Two of these, one on each front ear, are used to draw a rack server of up to 18 kg forward out of its rack.

- The ear is a flat steel face, 17.8 mm wide. Two M4 screws come through it from behind, 50 mm apart in height, and reach 6 mm beyond its front.
- M6 rack screws with heads up to 12 mm across sit on nearly the same vertical line, 38.1 mm above and below the middle. A screwdriver must reach them from the front.
- One hand may take the whole pull: 180 N at the middle of the grip.
- At least 15 mm of depth for the fingers.
- It may stand out 40 mm at most.
- Indoor use, touched by bare hands.
- 4,000 a year.

The pull and the two screws suggest one bent bar. I take flat 6061-T4 aluminium, 10 mm wide and 7 mm deep, bent into a U, drilled and tapped in a jig, then anodised for bare hands.

Treated as a simple beam between its feet, the grip sees 180 x 50 / 4 = 2,250 N mm on 10 x 7² / 6 = 82 mm³, less 3 mm³ for its rounded edges, or 28 MPa, which is low for this alloy.

The inner bend radius is 9.5 mm, 1.4 times the bar's depth. That is tight for T4, so trial bends must show that the outside doesn't crack. The radius leaves 9.5 mm of straight leg, exactly the depth of the pilot hole, and the M4 thread is 7.5 mm deep for 6 mm of screw.

The handle stands out 26 mm, with 19 mm behind the grip for fingers. Its feet end 28.5 mm from the middle, 3.6 mm short of the outer rack screws' heads.

Square edges would dig into bare fingers at 180 N, so the bar's four long edges are rounded to 1 mm before it is bent.

CAD program (OpenSCAD, mm):

```openscad
// Handle.

$fn = 96;

HANDLE_W = 10;
HANDLE_BAR = 7;
HANDLE_FEET = 25;
HANDLE_REACH = 26;
HANDLE_R = 13;
HANDLE_TAP = 7.5;
HANDLE_EDGE = 1; // for bare fingers

eps = 0.01;

leg = HANDLE_REACH - HANDLE_BAR / 2 - HANDLE_R; // straight part of each foot
half_grip = HANDLE_FEET - HANDLE_R;             // straight part of the grip, from the middle

// The long edges are rounded; the feet's ends stay flat
module section() {
    offset(r = HANDLE_EDGE)
        square([HANDLE_BAR - 2 * HANDLE_EDGE, HANDLE_W - 2 * HANDLE_EDGE], center = true);
}

// Foot and corner on the +x side, with the handle lying flat
module foot() {
    translate([HANDLE_FEET, 0, 0])
        rotate([-90, 0, 0])
            linear_extrude(height = leg + eps)
                section();
    translate([half_grip, leg, 0])
        rotate_extrude(angle = 90)
            translate([HANDLE_R, 0])
                section();
}

// Bar from y = 0 to the reach, with its two far corners rounded
module bow() {
    foot();
    mirror([1, 0, 0])
        foot();
    translate([0, HANDLE_REACH - HANDLE_BAR / 2, 0])
        rotate([90, 0, 90])
            linear_extrude(height = 2 * (half_grip + eps), center = true)
                section();
}

module handle() {
    rotate([0, -90, 0])
        difference() {
            bow();
            for (x = [-HANDLE_FEET, HANDLE_FEET], hole = [[4, HANDLE_TAP], [3.3, HANDLE_TAP + 2]])
                translate([x, -eps, 0])
                    rotate([-90, 0, 0])
                        cylinder(d = hole[0], h = hole[1] + eps);
        }
}

handle();
```
